- This part slides on the front channel of a server rail and carries the rail's rear end, in four-post and two-post racks.
- Datum: x = 0 at its front end, y = 0 at its web's inner face, z = 0 at mid-height.
- Front channel: 38.7 mm high, 6.2 mm deep, lip edges at z = ±12.5. It has a 9.5 mm slot whose end reaches x = 36.5 at full extension and must stop the travel.
- Two-post rack: screws up to M6 at x = 0, y = 9.3, z = 0 and ±15.875.
- Peg block at x = 360: M3 screws at y = 10.4, z = ±17.6; 1.6 mm dowels at y = 5.2, z = ±18.9. Its 1.5 mm thick hook moves across at mid-height and reaches 21.4 mm in from that end. The hook's button, 7 mm high, lies flush in the rear flange from y = 5.8 to 19.6 and is pushed 3.1 mm toward the web.
- A flat drag spring, 0.4 mm thick, sits at x = 11 and pushes the webs apart with 35 N.
- Height limit 44.45 mm.
- Load: half of a 30 kg server. 200,000 a year.

One piece has to be sleeve, two-post flange and rear head, so I fold it from 1.5 mm DC01 in a progressive die and zinc plate it.

The sleeve is 38.9 mm high inside, 0.1 mm clear above and below, and 41.9 mm outside. Its lips stand 6.9 mm from the web. That leaves 0.7 mm between the webs for the drag spring, which is staked on two eyelets drawn from a tongue in the web.

A second tongue, 8.5 mm wide, is the travel stop. It is pressed 1.9 mm inward only after the members are nested, so it crosses the 0.7 mm gap and enters the channel's slot by 1.2 mm.

The front flange has three 6.6 mm holes, which pass M6 screws. The rear flange is in two halves with a gap for the latch, and a 1.9 mm slot in the web guides the hook. Near the rear there is also a small embossed panel with a window.

The part in CadQuery (millimetres):

```python
"""Rear member."""

import cadquery as cq

T, R = 1.5, 1  # sheet, inside bend radius
BEND = R + T
PLAY = 0.2  # a side; front members and hooks are greased with lithium grease, NLGI 2
CUT = 1.6  # narrowest slot
LENGTH, HEIGHT, WIDTH = 622, 43, 16.5  # WIDTH: of the flanges
TOP = HEIGHT / 2
HOLE_PITCH, HOLE_Y, POST_HOLE = 15.875, 9.3, 6.6  # POST_HOLE passes M5, M6, 10-32 and 12-24
PEGS = [(HOLE_Y, HOLE_PITCH), (HOLE_Y, -HOLE_PITCH)]
POST_HOLES = [*PEGS, (HOLE_Y, 0)]
WEB_Z = 17.1  # where the bends begin
INNER_R, INNER_GAP = T / 2, 3.2  # bend radius and gap inside the front member's channel
FIT = 0.1  # above and below, between the members
STAND_OFF = 0.7  # the outer members are sprung off the front member's web, onto its lips
OUTER_R, OUTER_GAP = INNER_R + T + FIT, INNER_GAP + 2 * T + STAND_OFF
OUTER_LIP = 13.5
NECK = 8  # bare web behind a post flange
POST_FLANGE = [(BEND, WEB_Z), (BEND + 0.5, WEB_Z), (8, TOP, 3), (WIDTH, TOP, 2)]
BLOCK_SCREWS = [(10.4, 17.6), (10.4, -17.6)]
DOWELS = [(5.2, 18.9), (5.2, -18.9)]
DOWEL_L = 1.1
DOWEL_HOLE = 1.9
M3_HEAD, M3_HOLE = 5, 3.2
BUTTON_H = 7
NOTCH, NOTCH_Y = BUTTON_H / 2 + 0.25, 4.5
NOSE = 21.4
HEAD_WEB = [(0, NOTCH, 0.8), (6, NOTCH, 0.75), (6, NOTCH + CUT, 0.75), (BEND, NOTCH + CUT), (BEND, TOP)]
HEAD_FLANGE = [(BEND, NOTCH + CUT), (NOTCH_Y, NOTCH + CUT, 0.75), (NOTCH_Y, NOTCH, 0.75), (WIDTH, NOTCH, 0.8),
               (WIDTH, TOP, 1.5), (BEND, TOP)]
HOOK_SLOT = (T, NOSE + DOWEL_L + PLAY, T + 2 * PLAY, 0.4)  # measured from the rear; its end at the flange guides the hook's heel
SHIM = 0.4
EYELET_BORE, EYELET_HEAD, EYELET_HEAD_H = 2.5, 4.8, 0.1
EYELET = EYELET_BORE + T
EYELET_H = SHIM + EYELET_HEAD_H * (EYELET_HEAD ** 2 - EYELET_BORE ** 2) / (EYELET ** 2 - EYELET_BORE ** 2)  # as drawn
DRAG_X = 11
DRAG_Z = 4.5
REAR_AT = 262
REAR_L = LENGTH - REAR_AT
REAR_LIP = [(NECK, WEB_Z), (NECK, OUTER_LIP, 1.5), (REAR_L - 9, OUTER_LIP, 1.5), (REAR_L - 9, WEB_Z)]
REAR_END = HEAD_WEB + [(5, TOP, 1), (5, WEB_Z, 1), (9, WEB_Z)]  # measured from the rear
TONGUE = (26, 7.6, 17.4)  # root, tip, width: it carries the drag spring
STOP_TAB, STOP_SET = (29, 36.5, 8.5), STAND_OFF + 1.2  # likewise: it runs in the front member's slot, and ends the travel
TONGUE_EYE, TONGUE_EYES = 2.8, [(TONGUE[0], s * (TONGUE[2] + CUT) / 2) for s in (1, -1)]
PANEL_X, PANEL_L, PANEL_W, PANEL_H = 327.4, 16, 15, 0.8  # it ends clear of the hook's slot
PANEL_WINDOW = (321.5, 331, 9.5, 1)  # from, to, height, corner


def both(half):
    """An outline from its upper half."""
    return half + [(a, -b, *r) for a, b, *r in reversed(half)]


def from_rear(corners):
    return [(REAR_L - x, *rest) for x, *rest in corners]


def oblong(start, end, width, radius):
    return both([(start, width / 2, radius), (end, width / 2, radius)])


def round_tab(root, tip, width):
    """The slot round three sides of a tab."""
    beyond = tip + (CUT if tip > root else -CUT)
    return both([(tip, width / 2, 0.8), (root, width / 2), (root, width / 2 + CUT), (beyond, width / 2 + CUT, 1.5)])


def outline(corners):
    points = [c[:2] for c in corners]
    face = cq.Sketch().polygon(points + points[:1])
    for a, b, radius in (c for c in corners if len(c) == 3):
        face = face.vertices(cq.selectors.NearestToPointSelector((a, b, 0))).fillet(radius).reset()
    return face


def rounded(length, width, radius):
    """A rectangle with round corners."""
    return cq.Sketch().rect(length, width).vertices().fillet(radius).reset()


def web(corners, y=0, thickness=T):
    """Sheet that lies along the rail."""
    return cq.Workplane("XZ", origin=(0, y, 0)).placeSketch(outline(corners)).extrude(-thickness)


def formed(section, width):
    """Sheet that is drawn as seen from above."""
    return cq.Workplane("XY").placeSketch(outline(section)).extrude(width / 2, both=True)


def elbow(low, high):
    """The bend from a web that runs to +x into a flange at x = 0."""
    corner = cq.Workplane("XY", origin=(0, 0, low)).rect(BEND, BEND, centered=False).extrude(high - low)
    return (
        cq.Workplane("XY", origin=(BEND, BEND, low))
        .circle(BEND)
        .circle(R)
        .extrude(high - low)
        .intersect(corner)
    )


def post_flange():
    """A flange for the screws of a two-post rack."""
    return (
        cq.Workplane("YZ")
        .placeSketch(outline(both(POST_FLANGE)))
        .extrude(T)
        .pushPoints(POST_HOLES)
        .circle(POST_HOLE / 2)
        .cutThruAll()
        .union(elbow(-WEB_Z, WEB_Z))
    )


def head_flange():
    """The flange that carries a peg block."""
    return (
        cq.Workplane("YZ")
        .placeSketch(outline(HEAD_FLANGE))
        .extrude(T)
        .union(elbow(NOTCH + CUT, TOP))
        .mirror("XY", union=True)
        .copyWorkplane(cq.Workplane("ZY"))
        .pushPoints([(z, y) for y, z in DOWELS])
        .hole(DOWEL_HOLE)
        .pushPoints([(z, y) for y, z in BLOCK_SCREWS])
        .cskHole(M3_HOLE, M3_HEAD, 90)
    )


def floors(radius, gap, start, end):
    """Two flat floors, bent inboard from the edges of a web, each with the bend into its lip."""
    origin = (start, -gap / 2, 0)
    outside = (
        cq.Workplane("YZ", origin=origin)
        .placeSketch(rounded(gap + 2 * T, 2 * (WEB_Z + radius + T), radius + T))
        .extrude(end - start)
    )
    inside = (
        cq.Workplane("YZ", origin=origin)
        .placeSketch(rounded(gap, 2 * (WEB_Z + radius), radius))
        .extrude(end - start)
    )
    middle = cq.Workplane("YZ", origin=origin).rect(gap + 2 * T, 2 * WEB_Z).extrude(end - start)
    return outside.cut(inside).cut(middle)


def channel(radius, gap, edge):
    """Floors and lips."""
    lips = web(edge, y=-gap - T).mirror("XY", union=True)
    return lips.union(floors(radius, gap, edge[0][0], edge[-1][0]))


def eyelets(x, z, as_set):
    """Two collars on the inside of a web: flattened over a spring, or as drawn."""
    places = [(x, z), (x, -z)]
    collars = cq.Workplane("XZ").pushPoints(places).circle(EYELET / 2).extrude(SHIM if as_set else EYELET_H)
    if as_set:
        heads = (
            cq.Workplane("XZ", origin=(0, -SHIM, 0))
            .pushPoints(places)
            .circle(EYELET_HEAD / 2)
            .extrude(EYELET_HEAD_H)
        )
        collars = collars.union(heads)
    return collars


def panel(y):
    """The embossed panel, with its wide side at y."""
    small = rounded(PANEL_L, PANEL_W, 2)
    large = rounded(PANEL_L + 2 * PANEL_H, PANEL_W + 2 * PANEL_H, 2 + PANEL_H)
    return (
        cq.Workplane("XZ", origin=(PANEL_X, y + PANEL_H, 0))
        .placeSketch(small, large.moved(cq.Location(cq.Vector(0, 0, PANEL_H))))
        .loft()
    )


as_set = True

root, tip, width = STOP_TAB
part = web(both([(BEND, WEB_Z)] + from_rear(REAR_END[::-1])))
if as_set:  # the tab is pressed in once the members are nested
    part = part.cut(web(both([(root, width / 2), (tip, width / 2)])))
    part = part.union(formed([(root, 0), (tip, -STOP_SET), (tip, T - STOP_SET), (root, T)], width))
for tab in (TONGUE, STOP_TAB):
    part = part.cut(web(round_tab(*tab), y=-2 * T, thickness=3 * T))
part = (
    part.union(eyelets(DRAG_X, DRAG_Z, as_set))
    .copyWorkplane(cq.Workplane("XZ", origin=(0, -T, 0)))
    .pushPoints(TONGUE_EYES)
    .hole(TONGUE_EYE)
    .pushPoints([(DRAG_X, DRAG_Z), (DRAG_X, -DRAG_Z)])
    .hole(EYELET_BORE)
)
part = part.union(panel(T)).cut(panel(0))  # embossed panel
part = part.cut(web(oblong(*PANEL_WINDOW), thickness=2 * T))
part = part.cut(web(from_rear(oblong(*HOOK_SLOT))))
part = part.union(post_flange())
part = part.union(head_flange().rotate((0, 0, 0), (0, 1, 0), 180).translate((REAR_L, 0, 0)))
part = part.union(channel(OUTER_R, OUTER_GAP, REAR_LIP))

result = part
```
